- Needed: 1,200 a year of the floor for a round basket that goes into a steam steriliser, two baskets to a machine.
- It carries up to 9 kg of bottles or small ware, spread over it.
- On top stands the basket's wall, 370 mm outside and 0.8 mm thick.
- Underneath runs a foot, a hoop of 4 mm wire with a mean diameter of 390 mm. This hoop alone should touch the chamber's 400 mm bore.
- When baskets are stacked, the floor rests on the rim of the one below: a hoop of 6 mm wire, 369.2 mm in mean diameter.
- All these circles share one centre.
- Steam and air must pass, and water must run off. Ware 8 mm thick or more must not drop through.
- Saturated steam at 134 °C.

Three circles have to find plain metal on this disc: the wall, the foot and the rim of the basket below. So the holes stop at a radius of 173 mm, 11 mm inside the wall, and the disc goes on to 196 mm. That covers the foot's centre line at 195 mm for welding. The foot's wire still stands out 1 mm further, so the disc's cut edge doesn't scrape the bore.

Inside, 6 mm holes stand in staggered rows, 14 mm apart. They hold back 8 mm ware and let steam and water through all over the floor. Between neighbours 8 mm of metal remains.

The sheet is 1.2 mm 304, laser-cut and left flat. With 88 N spread over it and its edge held up, a plain disc sees about 1.24 × 88 / (π × 1.2²) = 24 MPa. The holes raise that by 14 / 8 to 42 MPa, against a yield of about 205.

CAD program (build123d, mm):

```python
"""Basket floor."""

from math import sqrt
from build123d import *

FLOOR_T = 1.2
SIEVE_HOLE = 6
SIEVE_R = 172
FLOOR_PITCH = 14
FOOT_R = 195
CUT = Mode.SUBTRACT


def sieve(pitch):
    """Steam holes in staggered rows, too fine for tubes, caps and tips."""
    n = int(SIEVE_R / pitch) + 2
    grid = [Vector(pitch * (i + j % 2 / 2), pitch * j * sqrt(3) / 2) for i in range(-n, n + 1) for j in range(-n, n + 1)]
    with Locations(*[at for at in grid if at.length < SIEVE_R]):
        Circle(SIEVE_HOLE / 2, mode=CUT)


with BuildPart() as floor:
    with BuildSketch():
        Circle(FOOT_R + 1)
        sieve(FLOOR_PITCH)
    extrude(amount=FLOOR_T)

result = floor.part
```
